When a robot's water tank is pushed home, something must open its valve and lead the water to a pump hose. Datum: the hose's upright axis at x = y = 0, with z from the floor and x toward the tank.

- The valve's axis lies at y 0, z 18. A rubber ring with a 4.6 mm bore begins at x 7.5.
- The closed poppet's nose is at x 10.85. It must be pushed 2 to 2.8 mm; 3 mm is its limit. Spring and ring resist with about 3 N.
- The bay's wall, x 4.4 to 6.9, has a slot 5.4 mm wide, open at the top.
- A boss for a 2.2 mm screw stands at y -8, its top at z 18.
- The silicone hose, 2.5 mm bore, comes down from above and ends at z 21.
- Flow is up to 5 ml/min. Nothing may leak onto the electronics nearby.

The robot has one; 100,000 are made yearly.

One moulded ABS elbow does both jobs, so there is no joint within it that could leak.

The horizontal spigot is 5 mm thick. The ring's 4.6 mm bore grips it, and a 0.7 mm chamfer leads it in. Its tip is at x 13.35, which pushes the poppet 2.5 mm and leaves 0.5 mm before its limit. The 2.6 mm bore leaves a 1.2 mm wall.

The upright barb has a 3 mm shank, which stretches the hose by a fifth, and a 3.6 mm ridge behind which the hose bites. Its bore is 1.1 mm. At 5 ml/min the water moves at 0.09 m/s, so the loss is negligible.

An ear 2 mm thick takes the single screw, 8 mm to the side. The valve's push tries to turn the piece about that screw; the slot in the wall, with 0.2 mm on each side of the spigot, stops it. A side pin forms the spigot's bore, and two slides form the barb.

The part in build123d (millimetres):

```python
"""Water inlet. Its origin is on the floor under the barb; the spigot points to +x."""

import math
from build123d import *

THIN = 2
DRAFT = 1
SMALL = dict(d=2.2, pilot=1.75, boss=4.8, clear=2.5, head=4.2, high=1.83)  # thread-forming screw 2.2
TANK_X = 100
DRIP_X = 92.6
SPIGOT_Y = -80
SPIGOT_Z = 18
ADD = Mode.ADD
CUT = Mode.SUBTRACT


def sin(degrees):
    return math.sin(math.radians(degrees))


def cos(degrees):
    return math.cos(math.radians(degrees))


def polar(radius, degrees, about=(0, 0)):
    return about[0] + radius * cos(degrees), about[1] + radius * sin(degrees)


def discs(d, *points):
    with BuildSketch() as sketch:
        with Locations(*[p[:2] for p in points or [(0, 0)]]):
            Circle(d / 2)
    return sketch.sketch


def outline(*points, r=0):
    if sum(a[0] * b[1] - b[0] * a[1] for a, b in zip(points, points[1:] + points[:1])) < 0:
        points = points[::-1]
    with BuildSketch() as sketch:
        Polygon(*points, align=None)
        if r:
            fillet(sketch.vertices(), r)
    return sketch.sketch


def link(a, ra, b, rb):
    """Two circles and the tangents between them."""
    way = math.degrees(math.atan2(b[1] - a[1], b[0] - a[0]))
    open_by = math.degrees(math.acos((ra - rb) / math.dist(a, b)))
    with BuildSketch() as sketch:
        with BuildLine():
            first = ThreePointArc(polar(ra, way + open_by, a), polar(ra, way + 180, a), polar(ra, way - open_by, a))
            second = ThreePointArc(polar(rb, way - open_by, b), polar(rb, way, b), polar(rb, way + open_by, b))
            Line(first @ 1, second @ 0)
            Line(second @ 1, first @ 0)
        make_face()
    return sketch.sketch


def slot(a, b, wide):
    return link(a, wide / 2, b, wide / 2)


def prism(sketch, a, b, lean=DRAFT, at=None, on=Plane.XY):
    """The sketch drawn out from level a to level b. It narrows toward b by the draft, and has its own size at the level `at` (a, if left out)."""
    solids = []
    for face in sketch.faces():
        with BuildPart() as feature:
            extrude(Pos(0, 0, a) * face, amount=abs(b - a), dir=(0, 0, b - a))
            if lean:
                draft(feature.faces().filter_by(lambda f: abs(f.normal_at().Z) < 0.01), Plane((0, 0, a if at is None else at), z_dir=(0, 0, b - a)), lean)
        solids.append(on.location * feature.part.solid())
    return solids


def pad(sketch, z0, z1, mode=ADD, lean=DRAFT, at=None):
    """A plan (x, y), extruded along z."""
    add(prism(sketch, z0, z1, lean, at), mode=mode)


def along(sketch, x0, x1, mode=ADD, lean=0):
    """An end view (y, z), extruded along x."""
    add(prism(sketch, x0, x1, lean, on=Plane.YZ), mode=mode)


def drill(d, points, z0, z1):
    pad(discs(d, *points), z0, z1, CUT, 0)


def turned(points, a0=0, a1=360, at=(0, 0)):
    """A half section (r, z), revolved about an upright axis."""
    with BuildPart() as feature:
        revolve(Rot(0, 0, a0) * (Plane.XZ * outline(*points)), Axis.Z, a1 - a0)
    return Pos(*at[:2]) * feature.part


def spin(points, a0=0, a1=360, at=((0, 0),), mode=ADD):
    add([turned(points, a0, a1, p) for p in at], mode=mode)


SPIGOT_SCREW = (DRIP_X, SPIGOT_Y - 8)
SPIGOT_EAR = SPIGOT_Z
SPIGOT_D = 5
SPIGOT_BORE = 2.6
BARB_D = 3
BARB_BORE = 1.1
BARB_L, BARB_RIDGE = 6, 0.3
VALVE_X = TANK_X + 0.1
VALVE_L = 6
POPPET_X = VALVE_X + VALVE_L - 0.15
SPIGOT_TIP = POPPET_X  # when the tank is home, the spigot has pushed the poppet back by the length of its nose
BARB_TOP = SPIGOT_Z + 9


def barb(z0, top=BARB_TOP):
    """A hose barb: the hose is stretched by a fifth over its shank, and bites behind its ridge."""
    r = BARB_D / 2
    return [(0, z0), (r + 0.6, z0), (r + 0.55, top - BARB_L), (r, top - BARB_L), (r, top - 2.4), (r + BARB_RIDGE, top - 2.4), (r, top), (0, top)]


tip = SPIGOT_TIP - DRIP_X
with BuildPart() as inlet:
    along(discs(SPIGOT_D, (0, SPIGOT_Z)), -2.6, tip)
    chamfer(inlet.edges().group_by(Axis.X)[-1], 0.7)
    spin(barb(SPIGOT_Z))
    pad(slot((0, 0), (0, SPIGOT_SCREW[1] - SPIGOT_Y), 5), SPIGOT_EAR, SPIGOT_EAR + THIN, lean=0)
    along(discs(SPIGOT_BORE, (0, SPIGOT_Z)), -1.3, tip, CUT)
    drill(BARB_BORE, [(0, 0)], SPIGOT_Z, BARB_TOP)
    drill(SMALL["clear"], [(0, SPIGOT_SCREW[1] - SPIGOT_Y)], 0, BARB_TOP)

result = inlet.part
```
